- Middle layer of a small servo's case. It holds the motor and carries off its heat, about 0.8 W.
- Datum: centre of the lower seam, z up, mm. Upper seam at z 11.5. Both neighbouring layers are 23 x 12, corners R0.8.
- Motor: 10 across, 8 over its x-facing flats, 12 long, axis x -4.35, front face z 10.3. It enters from below and is bonded.
- Gear deck: 21 x 10 x 1.2, top flush with the upper seam, cut away R1.65 round the screws.
- Position sensor under it: z 6.3 to 8.5, 8.8 wide, x 0.6 to 10.4, rounded toward +x.
- Four 1.4 screws pass at (±10.1, ±4.6).
- Circuit board: 20.4 x 9.5, top at z -2.6, needs seats. Notches at x 5, 2.1 long, inner edges y ±3.95, must take plug forces. Its socket stands on top from x 7.6 to the +x end, 5.9 wide, up to z -0.1.
- Lower layer: 21 x 10 inside, to be located. Four corner posts stand in it round the screws, 17.1 apart in x and 6.1 in y.
- 30,000 a year.

Heat decides for aluminium. A hollow 6063 extrusion, 19.4 x 8 inside, removes most of the waste before milling. Everything else is cut from the two ends, then the part is anodised.

The motor seat is 10.16 across. That leaves 0.08 a side for adhesive and a wall of 0.92. From above come a rebate 1.2 deep for the deck, with 0.1 clearance, and a pocket 5.35 deep for the sensor, with 0.15 round it.

Three rails reach 2.6 below the lower seam. Their ends are the board's seats, and their outer faces stand 0.1 inside the lower layer's walls, so they also locate it. No rail stands at the +x end, where the socket is; toward -x the lower layer is stopped by its corner posts, which stand 0.1 from the side rails. On the side rails two dogs, 2 long and 0.7 high, enter the board's notches with 0.05 clearance at each end and keep plug forces off the solder joints.

The screw holes are 1.6 across and leave 0.6 to the outside faces.

The part in CadQuery (millimetres):

```python
"""Middle case."""

import cadquery as cq

LENGTH, WIDTH, CORNER_R = 23, 12, 0.8
BOTTOM_H = 5.6
MIDDLE_H = 11.5
WALL = 1
LEAD_IN = 0.3
ROOM_L, ROOM_W = LENGTH - 2 * WALL, WIDTH - 2 * WALL
SCREW_X, SCREW_Y = 10.1, 4.6
SCREW_HOLE_D = 1.6
BOSS_R = 1.55
SCREWS = [(i * SCREW_X, j * SCREW_Y) for i in (1, -1) for j in (1, -1)]
MODULE, PINION_TEETH, WHEEL_TEETH = 0.2, 9, 41
OUTPUT_X, CENTRES = 6, 5.35
PIN_X = OUTPUT_X - CENTRES
MOTOR_X = PIN_X - MODULE * (PINION_TEETH + WHEEL_TEETH) / 2
SOFT_R = 0.2
GUIDE_L = 2
DECK_T, DECK_PLAY, DECK_CORNER_R = 1.2, 0.1, 1.1
GUIDE_FLOOR = 1
MOTOR_D = 10
MOTOR_SEAT_D = MOTOR_D + 0.16  # room for the adhesive
POT_W, POT_BACK, POT_H, POT_CORNER_R, POT_ROOM = 8.8, 5.4, 2.2, 1.1, 0.15
POT_DROP = GUIDE_L + GUIDE_FLOOR
VOID_L, VOID_W, VOID_R = 19.4, 8, 3  # the hollow of the extrusion
RAIL_FROM, END_RAIL_W, RAIL_PLAY = 1.5, 4, 0.1  # the rails locate the bottom case, and their ends are the board's seats
RAIL_TO = SCREW_X - BOSS_R - RAIL_PLAY
RAIL_X, RAIL_Y = ROOM_L / 2 - RAIL_PLAY, ROOM_W / 2 - RAIL_PLAY  # the faces that locate
DOG_X = 5
DOG_L = 2
DOG_H = 0.7
DOG_W, DOG_Y = RAIL_Y - VOID_W / 2, (RAIL_Y + VOID_W / 2) / 2
BOARD_T = 0.8
BOARD_Z = 2.2
BOARD_TOP = BOARD_Z + BOARD_T
RAIL_H = BOTTOM_H - BOARD_TOP
ABOVE = (True, True, False)


def deck_outline(grow):
    """The room in the case, less the four screw bosses, grown by so much a side."""
    return (
        cq.Sketch()
        .rect(ROOM_L + 2 * grow, ROOM_W + 2 * grow)
        .push(SCREWS)
        .circle(BOSS_R + DECK_PLAY - grow, mode="s")
        .reset()
        .clean()
        .vertices()
        .fillet(DECK_CORNER_R + grow)
        .reset()
    )


def pot_outline(grow=0):
    """Round toward the end of the case, square toward the motor."""
    radius, back = POT_W / 2 + grow, POT_BACK + grow
    return (
        cq.Sketch()
        .arc((0, -radius), (radius, 0), (0, radius))
        .segment((0, radius), (-back, radius))
        .segment((-back, radius), (-back, -radius))
        .segment((-back, -radius), (0, -radius))
        .assemble()
        .vertices("<X")
        .fillet(POT_CORNER_R + grow)
        .reset()
    )


case = cq.Workplane("XY").box(LENGTH, WIDTH, MIDDLE_H, centered=ABOVE).edges("|Z").fillet(CORNER_R)

# Three rails reach down into the bottom case, as far as the board
side_rails = cq.Workplane("XY", origin=((RAIL_FROM + RAIL_TO) / 2, 0, -RAIL_H)).box(
    RAIL_TO - RAIL_FROM, 2 * RAIL_Y, RAIL_H, centered=ABOVE
)
end_rail = cq.Workplane("XY", origin=(-RAIL_X, 0, -RAIL_H)).box(
    RAIL_X - RAIL_TO, END_RAIL_W, RAIL_H, centered=(False, True, False)
)
void = (
    cq.Workplane("XY", origin=(0, 0, -RAIL_H))
    .box(VOID_L, VOID_W, MIDDLE_H + RAIL_H, centered=ABOVE)
    .edges("|Z")
    .fillet(VOID_R)
)
dogs = (
    cq.Workplane("XY", origin=(0, 0, -RAIL_H))
    .pushPoints([(DOG_X, DOG_Y), (DOG_X, -DOG_Y)])
    .slot2D(DOG_L, DOG_W)
    .extrude(-DOG_H)
)
case = case.union(side_rails).union(end_rail).cut(void).union(dogs)
case = case.faces("<Z").edges().chamfer(SOFT_R)

# Motor seat, rebate for the deck, pocket for the potentiometer
motor_seat = cq.Workplane("XY", origin=(MOTOR_X, 0, 0)).circle(MOTOR_SEAT_D / 2).extrude(MIDDLE_H)
motor_lead_in = cq.Solid.makeCone(
    MOTOR_SEAT_D / 2 + LEAD_IN, MOTOR_SEAT_D / 2 - LEAD_IN, 2 * LEAD_IN, pnt=cq.Vector(MOTOR_X, 0, 0)
)
rebate = cq.Workplane("XY", origin=(0, 0, MIDDLE_H)).placeSketch(deck_outline(DECK_PLAY)).extrude(-DECK_T)
case = case.cut(motor_seat).cut(cq.Workplane(obj=motor_lead_in)).cut(rebate)
case = case.newObject(case.faces(">Z").val().innerWires()[0].Edges()).chamfer(LEAD_IN)

pocket = (
    cq.Workplane("XY", origin=(OUTPUT_X, 0, MIDDLE_H))
    .placeSketch(pot_outline(POT_ROOM))
    .extrude(-POT_DROP - POT_H - POT_ROOM)
)
screw_holes = (
    cq.Workplane("XY", origin=(0, 0, MIDDLE_H))
    .pushPoints(SCREWS)
    .circle(SCREW_HOLE_D / 2)
    .extrude(-MIDDLE_H)
)

result = case.cut(pocket).cut(screw_holes)
```
